Job: hold the outer ring of a servo motor's only bearing in its housing, without touching anything that turns. Datum: the bearing's upper face, on the motor's axis.

- Bearing outer ring: 65 mm outside; press on it only beyond 57.5 diameter.
- Housing floor: 1 mm above the datum, bored 65 for the bearing, with eight M3 threads, 9 deep, on a 73 circle.
- Inside: a glass disc, 56 across, turns from 5.3 to 6 above the datum. Bearing grease must not reach its upper face.
- Outside: a fixed ring of 82 bore.
- Above: a circuit board at 7.5.
- Service load: 770 N of thrust with 16 N m of tilt, either way. Keep at least four times that in clamping force.
- Need: 1,500 a year.

Thrust and tilt together come to 770 + 4 x 16 / 0.061, about 1.8 kN. Eight M3 screws at 1 kN each give 8 kN.

They pull at 73 mm diameter while the bearing pushes back at about 61, so the ring tries to roll inside out. Across a screw hole that gives well over 200 MPa, which leaves ordinary aluminium little margin. The ring is turned from heat-treated 42CrMo4 tube and blackened.

A spigot 1.5 mm high enters the bearing's bore in the housing. It is longer than the 1 mm step, so the flange stays 0.5 off the floor and all the force goes into the bearing. Spigot and clamping face are turned in one chucking.

The flange is 5 thick and 81 across. Its bore of 57.5 clears the glass disc by 0.75, and its top stands 0.5 above the disc, which so acts as a lid over the bearing. The screws are ISO 7380 M3 x 12, with button heads 1.65 high. Counterbores 1.5 deep keep these heads 0.85 clear of the board; a cap head, 3 high, would strike it.

The model, in CadQuery:

```python
"""Clamp ring. Its spigot enters the bearing's seat and bears on the outer ring."""

from math import cos, radians, sin
import cadquery as cq

EDGE = 0.3
BEARING_OD = 65
BEARING_W = 10
OUTER_SHOULDER_D = 57.5
BEARING_Z = 41
BEARING_TOP = BEARING_Z + BEARING_W
FLOOR_Z = BEARING_TOP + 1  # the whole bearing lies in the solid bulkhead
CLAMP_D, CLAMP_T, CLAMP_GAP = 81, 5, 0.5  # the gap lets the ring bear on the bearing alone
CLAMP_SPIGOT = FLOOR_Z + CLAMP_GAP - BEARING_TOP
CLAMP_PCD, CLAMP_ANGLES = 73, [22.5 + 45 * k for k in range(8)]
CLAMP_BORE_D, CLAMP_BORE_DEPTH = 6, 1.5  # counterbores
PILOT_PLAY = 0.04
METRIC = {2: (0.4, 1.6, 2.4), 3: (0.5, 2.5, 3.4), 4: (0.7, 3.3, 4.5)}


def polar(r, angle):
    return r * cos(radians(angle)), r * sin(radians(angle))


def on_circle(d, angles):
    return [polar(d / 2, a) for a in angles]


def section(points):
    """A half section (r, z) to revolve about z."""
    return cq.Workplane("XZ").polyline(points).close()


CLAMP_SCREWS = on_circle(CLAMP_PCD, CLAMP_ANGLES)

bore, spigot, top = OUTER_SHOULDER_D / 2, (BEARING_OD - PILOT_PLAY) / 2, CLAMP_SPIGOT + CLAMP_T
clamp = (
    section([
        (bore + EDGE, 0), (spigot - EDGE, 0), (spigot, EDGE), (spigot, CLAMP_SPIGOT), (CLAMP_D / 2, CLAMP_SPIGOT),
        (CLAMP_D / 2, top), (bore, top), (bore, EDGE)])
    .revolve(360, (0, 0, 0), (0, 1, 0))
    .copyWorkplane(cq.Workplane("XY", origin=(0, 0, top)))
    .pushPoints(CLAMP_SCREWS)
    .cboreHole(METRIC[3][2], CLAMP_BORE_D, CLAMP_BORE_DEPTH)
)

result = clamp
```
